- Upright at the front of the propeller frame on a small airboat, ten a year. It ties the top member to the bottom one.
- Datum: the strut's middle; x runs aft.
- Top and bottom members are pairs of webs with a 2 mm gap. Each pair has two M3 bolts, at x = ±8 and 246 mm above or below the middle.
- The frame is 515 mm high outside.
- The propeller's spinner turns just behind, with its tip at x = +18.
- The strut comes off whenever the propeller is changed.
- Full thrust can press along it with up to 34 N.
- Customers tie their own leads or small sensors to it, at steps of 100 mm or less, with 3.6 mm cable ties.

The 2 mm gap asks for 2 mm flat stock. At 30 mm wide it holds both bolts of each pair and still clears the spinner by 3 mm. Edge-on to the airflow, it blocks little of the propeller's air.

The risk in such a thin strip is buckling sideways. With pinned ends over 492 mm it would carry π² x 69,000 x 20 / 492² = 56 N, against 34 N. The webs also clamp its ends, which helps further.

Two bolts at each end stop the frame's corners from hinging. Four bolts in all free the strut for a propeller change.

For the customer's ties there are five 4 mm holes, 92 mm apart, 5 mm from the front edge and so away from the spinner.

It is sawn to 515 mm, drilled in a jig and anodised.

CAD program (build123d, mm):

```python
"""Front strut."""

from build123d import *

M3_HOLE = 3.4
FRAME_LOW = 104
FRAME_HIGH = 619
FRAME_H = FRAME_HIGH - FRAME_LOW
FLAT_T = 2
WEB_HOLE_Z = 11.5
STRUT_W = 30
STRUT_BOLT_PITCH = 16
STRUT_HOLE, STRUT_HOLE_IN, STRUT_HOLE_PITCH, STRUT_HOLES = 4, 5, 92, 5  # a row of spare holes along its front edge

with BuildPart() as strut:
    Box(STRUT_W, FRAME_H, FLAT_T)
    with GridLocations(STRUT_BOLT_PITCH, FRAME_H - 2 * WEB_HOLE_Z, 2, 2):
        Hole(M3_HOLE / 2)
    with Locations((STRUT_HOLE_IN - STRUT_W / 2, 0)):
        with GridLocations(0, STRUT_HOLE_PITCH, 1, STRUT_HOLES):
            Hole(STRUT_HOLE / 2)

result = strut.part
```
